- Carries the lower end of a 12 mm feed screw through its two small bearings.
- Datum: the screw's lower end face; lengths count downward from it.
- Upward, the screw has a 5 H7 blind bore, 23 mm deep. The joint is bonded.
- Downward come a sleeve (0 to 15.5), a 625 bearing (to 20.5), a spacer (to 28.5) and a second 625 (to 33.5). Sleeve and spacer have 5.1 mm bores, the bearings 5 mm.
- Two thin M5 nuts, 2.5 mm each, follow and clamp the stack at 1 N m, about 1,000 N.
- Thrust: up to 440 N in a jam, either way. 1,200 rpm.
- One per slide, 500 slides a year.

A 5 mm journal on the end of a long threaded screw is awkward to grind. As a separate C45 pin it is cut, faced and threaded, then ground along its length.

It is 60.5 mm long: 20 in the screw and 40.5 below, which leaves 2 mm past the second nut. The M5 thread is 8 mm long. It runs 1 mm up under the lower bearing, so the first nut always reaches the ring.

The bearings need the full 5 mm. From 1 mm below the screw's face upward the pin is 4.98 mm, a gap for retaining compound. The bond covers about 303 mm2. Even if the whole jam load adds to the clamp, 1,440 N makes 4.8 MPa, within the 5 MPa that I allow. Tightening at 1 N m stays well inside what the same bond holds in torsion, nearly 4 N m.

CAD program (OpenSCAD, mm):

```openscad
// Extension. z = 0 is its threaded lower end, and z runs up into the screw, whose lower end face lies at z = 40.5.
//
// SCREW_Y and EXTENSION_Y are the heights of that face and of the pin's lower end in the slide.

$fn = 96;

BEARING_BORE = 5;
SCREW_Y = 37;
EXTENSION_Y = -3.5;
EXTENSION_IN = 20;
GLUE_PLAY = 0.02;
EXTENSION_L = SCREW_Y + EXTENSION_IN - EXTENSION_Y;

r = BEARING_BORE / 2;
glued = (BEARING_BORE - GLUE_PLAY) / 2;
step = EXTENSION_L - EXTENSION_IN - 1;

module extension() {
    rotate_extrude()
        polygon([
            [0, 0],
            [r - 0.5, 0],
            [r, 0.5],
            [r, step],
            [glued, step],
            [glued, EXTENSION_L - 0.4],
            [glued - 0.4, EXTENSION_L],
            [0, EXTENSION_L]
        ]);
}

extension();
```
